A side brush on our sweeping robot swings about an upright kingpin when it hits a kerb. The kingpin's hub is a steel tube, 31.8 mm in outside diameter and 45 mm long, welded near its lower end into the 5 mm floor of a folded steel arm.

Someone will stand on the brush. At worst that puts 800 N on a point 260 mm ahead of the kingpin, which the floor should not resist alone. Give me a piece that ties the upper part of the hub to the arm's upright cheek. Its mid-plane lies 32 mm above the floor's. At that height the cheek's outer face is 34 mm from the hub's axis, and it runs fore and aft. Hub and arm are S235, and the whole is painted after welding. Two per machine, 400 a year.

The foot puts 800 N × 260 mm = 208 N m on the hub. Held at two levels 32 mm apart, the hub passes that on as a fore-and-aft pair of about 6.5 kN, one force in the floor and one in this web. The web is then loaded in its own plane, where a flat plate is stiff.

I laser-cut it from 5 mm S235, the arm's own thickness, and weld it to hub and cheek. A 32 mm hole slips over the hub with 0.2 mm of play. The plate is 42 mm wide, which leaves 5 mm round the hole as a ledge for the weld. Its free end is rounded about the hub.

The straight edge meets the cheek 34 mm from the axis. There the bending moment is 6.5 kN × 34 mm = 221 N m on 1,470 mm³, or 150 MPa against a yield of 235 MPa.

CAD program (FreeCAD, mm):

```python
"""Hub web. Ties the top of the kingpin's hub to the arm's cheek, and so closes a box with the arm's floor."""

import math
import FreeCAD as App
import Part
from FreeCAD import Vector

BRUSH_X = 365
BRUSH_ROLL = 2
ARM_X = 348
ARM_SHEET = 5
ARM_FLOOR = 195
KINGPIN_AT = (14, 150)
TUCK_HUB_D = 32
HUB_WEB_Z = ARM_FLOOR + 32

roll, half = math.radians(BRUSH_ROLL), TUCK_HUB_D / 2 + 5
cheek = (ARM_X + ARM_SHEET - BRUSH_X - HUB_WEB_Z * math.sin(roll)) / math.cos(roll) - KINGPIN_AT[0]

web = Part.makeBox(half - cheek, 2 * half, ARM_SHEET, Vector(cheek, -half, 0))
corners = [
    e for e in web.Edges
    if abs(e.CenterOfMass.x - half) < 1e-3 and abs(abs(e.CenterOfMass.y) - half) < 1e-3
]
web = web.makeFillet(half - 1, corners)
web = web.cut(Part.makeCylinder(TUCK_HUB_D / 2, ARM_SHEET + 2, Vector(0, 0, -1)))

result = web
Part.show(result)
```
